- Job: fill the gap between a crank's arbor and a large torsion spring, so that the coil stays centred as it winds.
- The arbor is 6.6 mm across and ends 14.4 mm from the body's middle plane, with a 0.3 mm chamfer.
- The spring's bore shrinks from 11 to 10.39 mm. Its coil lies between 9.1 and 15.3 mm from the middle plane.
- A smaller spring ends at 8.95 mm; the wall begins at 15.2 mm. A 6.1 mm flange stands out of the wall to 14.6 mm.
- The coil presses sideways with about 26 N when fully wound.
- It turns with the crank, 96° a jump, in a dry room.
- Two per robot, 10 a year; the robot may weigh 50 g.

The coil closes to 10.39 mm, so a 10 mm drum supports it without being gripped. The bore is 6.8 mm: it slips over the 6.6 mm arbor and also clears the 6.1 mm flange.

At 5.8 mm long, the drum lies in the 6.25 mm between small spring and wall with 0.45 mm of play. The neighbours shut it in, and it needs no fixing.

A solid ring would carry needless mass. The drum is therefore a 0.8 mm rim with a 2 mm land at each end. The inner land sits fully on the arbor. The coil's middle lies at 12.2 mm, which puts over half of the load on the outer one. If that land were only 0.8 mm long, the drum could tip: against the wall, the land would start at 14.4 mm, just past the arbor's end, and drop on to the flange, which doesn't turn. At 2 mm it starts at 13.2 mm there, and has 0.9 mm of full arbor under it.

The hollow between the lands is an undercut, which powder printing in PA12 makes without supports. The powder is blown out through the bore.

The model, in CadQuery:

```python
"""Spring drum. A thin rim, on a land at each end.

z runs outward along the arbor from the drum's inner end, which lies 9.1 mm from the body's middle plane.
"""

import cadquery as cq

LEAD_IN = 0.3  # chamfer of the drum's outer edges
DRUM_D = 10
DRUM_BORE = 6.8
DRUM_WALL = 0.8
DRUM_LAND = 2  # long enough to stay on the arbor when the drum lies against the wall
DRUM_L = 5.8


recess = (
    cq.Workplane("XY", origin=(0, 0, DRUM_LAND))
    .circle(DRUM_D / 2 - DRUM_WALL)
    .extrude(DRUM_L - 2 * DRUM_LAND)
)

drum = (
    cq.Workplane("XY")
    .circle(DRUM_D / 2)
    .extrude(DRUM_L)
    .edges("%CIRCLE")
    .chamfer(LEAD_IN)
    .faces(">Z")
    .workplane()
    .hole(DRUM_BORE)
    .cut(recess)
)

result = drum
```
